A pump's rubber diaphragm is too soft to hold the gas pressure by itself and needs a reinforcement moulded inside it.

- The rubber is 1.8 mm thick, with a hole of radius 6.5 mm and an outside radius of 45.9 mm.
- Its underside is flat to radius 14.5, rises 3 mm by radius 20, is level to about 25, rises 3 mm more by about 40 and is level to the rim.
- It is clamped inside radius 23 and outside radius 42, and flexes between them 1,400 times a minute.
- The gas pulls the middle with up to 270 N at 0.08 MPa. The band slopes at about 12° there.
- The reinforcement must survive rubber moulding and must not be exposed at the outer edge.
- 10,000 a year.

The part has to be strong in tension yet bend freely, which points to a thin woven cloth. I use polyester, 0.25 mm thick, and lay it in the middle of the rubber, where bending hardly strains it.

The clamped disc takes 0.08 × π × 23² = 133 N directly. The other 137 N reach it through the band: 0.95 N per mm round radius 23, or about 4.5 N per mm along the 12° slope. That is some 18 MPa in the cloth, modest for polyester.

Flat cloth would wrinkle in the dished mould, so it is heat-set over a pad to the diaphragm's own profile and then trimmed. It runs from the hole at radius 6.5 to radius 45, so both clamps grip it. The last 0.9 mm at the rim is rubber alone, which keeps the weave covered.

The part in FreeCAD (millimetres):

```python
"""Diaphragm ply. Woven polyester in the diaphragm's middle plane carries the gas load."""

import math
import FreeCAD as App
import Part
from FreeCAD import Vector

SEAT_Z = 150
CHAMBER_R = 42
AXIS_Z, THROW, ROD_L = 68, 3, 79
CRANK_Z = AXIS_Z - THROW
ROD_TOP_Z = CRANK_Z + ROD_L
ROD_FLAT_R = 14.5
ROD_DISH_R = 20
ROD_DISH_H = 3
DIAPHRAGM_T = 1.8
PLY_T = 0.25
BOSS_R, CLAMP_R, RIM_R, FLEX_R, FLEX_RUN = 6.5, 23, 46, 22, 2.5  # the diaphragm flexes between CLAMP_R and CHAMBER_R


def turned(*points):
    """A body of revolution about z through (r, z) points; a third number rounds that corner."""
    corners = [Vector(p[0], 0, p[1]) for p in points]
    edges = []
    last = corners[0]  # the first corner stays sharp
    for i in range(1, len(points)):
        corner = corners[i]
        if len(points[i]) == 3:
            radius = points[i][2]
            back = (corners[i - 1] - corner).normalize()
            ahead = (corners[(i + 1) % len(corners)] - corner).normalize()
            half = back.getAngle(ahead) / 2
            inward = (back + ahead).normalize()
            start = corner + back * (radius / math.tan(half))
            middle = corner + inward * (radius / math.sin(half) - radius)
            end = corner + ahead * (radius / math.tan(half))
            edges.append(Part.LineSegment(last, start).toShape())
            edges.append(Part.Arc(start, middle, end).toShape())
            last = end
        else:
            edges.append(Part.LineSegment(last, corner).toShape())
            last = corner
    edges.append(Part.LineSegment(last, corners[0]).toShape())
    section = Part.Face(Part.Wire(edges))
    return section.revolve(Vector(0, 0, 0), Vector(0, 0, 1), 360)


def dish(lift, edge):
    """The diaphragm's section from its hole to the radius edge, lift above its underside."""
    land, rim = ROD_DISH_H + lift, SEAT_Z - ROD_TOP_Z + lift
    inset = lift * math.tan(math.atan2(ROD_DISH_H, ROD_DISH_R - ROD_FLAT_R) / 2)
    return [(BOSS_R, lift), (ROD_FLAT_R - inset, lift), (ROD_DISH_R - inset, land), (CLAMP_R + FLEX_RUN, land, FLEX_R), (CHAMBER_R - FLEX_RUN, rim, FLEX_R), (edge, rim)]


result = turned(*dish((DIAPHRAGM_T - PLY_T) / 2, RIM_R - 1), *dish((DIAPHRAGM_T + PLY_T) / 2, RIM_R - 1)[::-1])
Part.show(result)
```
